On top of an engine's air mast sits a cyclone head that throws out dust. Design the piece between the two. Heights are from the mast's top plate.

The plate has four M6 screws from below on a 124 circle, and a square opening of 44 for the clean air. The cyclone's standpipe, 87.6 outside, is glued in: it dips 15 into your piece and its collar rests at height 62. A post of 14 diameter stands on the axis and carries the bowl; an M6 screw from below holds it. Clean air comes down the standpipe, past the post and into the mast, and needs at least the area of a 32 mm pipe. Dirty air rises outside, into a ring of vanes 160 to 185 across that starts 11 above the collar's seat. Rain, dust and knocks from vine shoots; 40 a year.

Everything here is round and shares one axis, so the neck is turned from a sawn slug of 6061 aluminium and anodised. At 40 a year a casting pattern isn't worth it.

The standpipe sets an 88 mm bore, open at the top at height 62. A floor 12 thick is left at the bottom for the post, with a 6.6 hole for its screw. Four ports of 16 go through the floor on a 36 circle. Together they have exactly the area of a 32 mm pipe. They reach 20.7 from the centre lines, inside the mast's square opening, and miss the post by 3.

The foot is 140 across and 28 thick, so that the M6 holes can be blind: 16 of thread and 3 of run-out. Above it come a waist of 104 and a top ring of 172, which ends below the vanes and leaves the air 11 mm to turn in.

The model, in FreeCAD:

```python
"""Intake neck. Holds the swirl ring's standpipe; the cleaned air goes down its four ports."""

import math
import FreeCAD as App
import Part
from FreeCAD import Vector


def polar(origin, length, angle):
    """The point that lies at a length and an angle from another."""
    return origin[0] + length * math.cos(math.radians(angle)), origin[1] + length * math.sin(math.radians(angle))


PITCH = {3: 0.5, 4: 0.7, 5: 0.8, 6: 1, 8: 1.25, 10: 1.5, 12: 1.75, 16: 2, 20: 2.5}
CLEAR = {3: 3.4, 4: 4.5, 5: 5.5, 6: 6.6, 8: 9, 10: 11, 12: 13, 20: 21}
SHORT_TAP = 16
NECK_D, NECK_FLANGE_D, NECK_RING_D, NECK_H, NECK_FLOOR, NECK_PCD = 104, 140, 172, 62, 12, 124
NECK_ZS, NECK_PORT, NECK_BORE = (28, 42), 16, 88


def ring(pcd, count, z=0, start=0):
    return [Vector(*polar((0, 0), pcd / 2, start + 360 * k / count), z) for k in range(count)]


def half(points):
    """The (radius, height) half section of a round piece."""
    corners = [Vector(r, 0, h) for r, h in points]
    return Part.Face(Part.makePolygon(corners + corners[:1]))


def holes(d, points, depth):
    return [Part.makeCylinder(d / 2, depth, p) for p in points]


def drilled(d, points, depth):
    """Blind tapped holes: the thread, and below it the tap drill's run-out."""
    return holes(d, points, depth) + holes(round(d - PITCH[d], 1), points, depth + 3 * PITCH[d])


neck, top, (low, high) = NECK_D / 2, NECK_RING_D / 2, NECK_ZS
part = half([(0, 0), (NECK_FLANGE_D / 2, 0), (NECK_FLANGE_D / 2, low), (neck, low), (neck, high), (top, high), (top, NECK_H - 4), (top - 4, NECK_H), (NECK_BORE / 2, NECK_H),
             (NECK_BORE / 2, NECK_FLOOR), (0, NECK_FLOOR)]).revolve(Vector(0, 0, 0), Vector(0, 0, 1), 360)
cutters = holes(NECK_PORT, ring(36, 4, start=45), NECK_FLOOR)
cutters += holes(CLEAR[6], [Vector(0, 0, 0)], NECK_FLOOR)
cutters += drilled(6, ring(NECK_PCD, 4, start=45), SHORT_TAP)
for cutter in cutters:
    part = part.cut(cutter)

result = part.removeSplitter()
Part.show(result)
```
